An emergency stop is held down by two of these, which slide in opposite ends of a 5.2 mm square cross hole through a plunger 13 mm in diameter, pushed apart by one spring 3 mm in diameter and 10.3 mm long as fitted (3 N, and 6 N when both are pressed in). The nylon housing's bore is 15.6 mm there, with a ridge in front of each, 2.8 mm wide, its crest on a 13.8 mm diameter, reaching from 0.5 mm above to 1 mm below the hole's centre when the plunger is up. Driven down, the plunger must move 0.4 mm freely, then push the part over the ridge, and be caught under it after 3.5 mm; a pull on the stop then loads each with up to 64 N upward, until a 45 degree turn carries it off sideways. The parts are greased; 200,000 a year.

It has to climb the ridge one way and lock the other way, so its two sides differ.

The body is 5 mm square and 5.9 mm long. The top is flat and 2.5 mm above the hole's centre: after 3.5 mm it lies 1 mm below, just under the ridge. The nose reaches the bore and overlaps the ridge by 0.9 mm. Over 2.8 mm of width, 64 N then presses with about 25 MPa.

Under a land 0.7 mm high, a 45 degree ramp cams the part in. It meets the ridge after 0.4 mm. Below the ramp the face is flush with the plunger, so it passes beside the ridge at rest.

A pocket in the back, 3.25 mm wide and 3.3 mm deep, guides the spring and gives it length.

Acetal slides well on the nylon housing. The mould parts at the back, which touches nothing, and the gate goes there.

CAD program (OpenSCAD, mm):

```openscad
// Pawl. A ramp below cams it over the ridge; its flat top latches under it.
// x runs outward along the cross hole from the plunger's axis; the hole's centre is at z = -14.4

$fn = 96;
eps = 0.01;

DRAFT = 0.5;
BORE_D = 15.4;
WEB_Z = -3;
PLUNGER_D = 13;
PAWL = 5;
PAWL_Z = -14.4;
PAWL_BACK = 1.85;
PAWL_LAND = 0.7;
PAWL_FLOOR = 5.15;
PAWL_TOP = PAWL_Z + PAWL / 2;
DETENT_SPRING_D = 3;

function lean(height, angle = DRAFT) = abs(height) * tan(angle);

top = PAWL_TOP;
bottom = PAWL_TOP - PAWL;
nose = BORE_D / 2 + lean(PAWL_TOP - WEB_Z);
face = PLUNGER_D / 2;

// A profile of (r, z) revolved about z.
module turned(points) {
    rotate_extrude() polygon(points);
}

// Stands its children on the pawl's back, with their z outward along x.
module back() {
    translate([PAWL_BACK, 0, PAWL_Z]) rotate([0, 90, 0]) children();
}

module pocket() {
    r = (DETENT_SPRING_D + 0.25) / 2;
    depth = PAWL_FLOOR - PAWL_BACK;
    translate([0, 0, -eps])
        cylinder(h = depth + eps, r1 = r + lean(eps), r2 = r - lean(depth));
}

module blank() {
    length = nose + 1 - PAWL_BACK;
    linear_extrude(height = length, scale = 1 - 2 * lean(length) / PAWL)
        square(PAWL, center = true);
}

difference() {
    intersection() {
        back() blank();
        turned([
            [0, top + 1],
            [0, bottom - 1],
            [face, bottom - 1],
            [face, top - PAWL_LAND - nose + face],
            [nose, top - PAWL_LAND],
            [nose, top + 1]
        ]);
    }
    back() pocket();
}
```
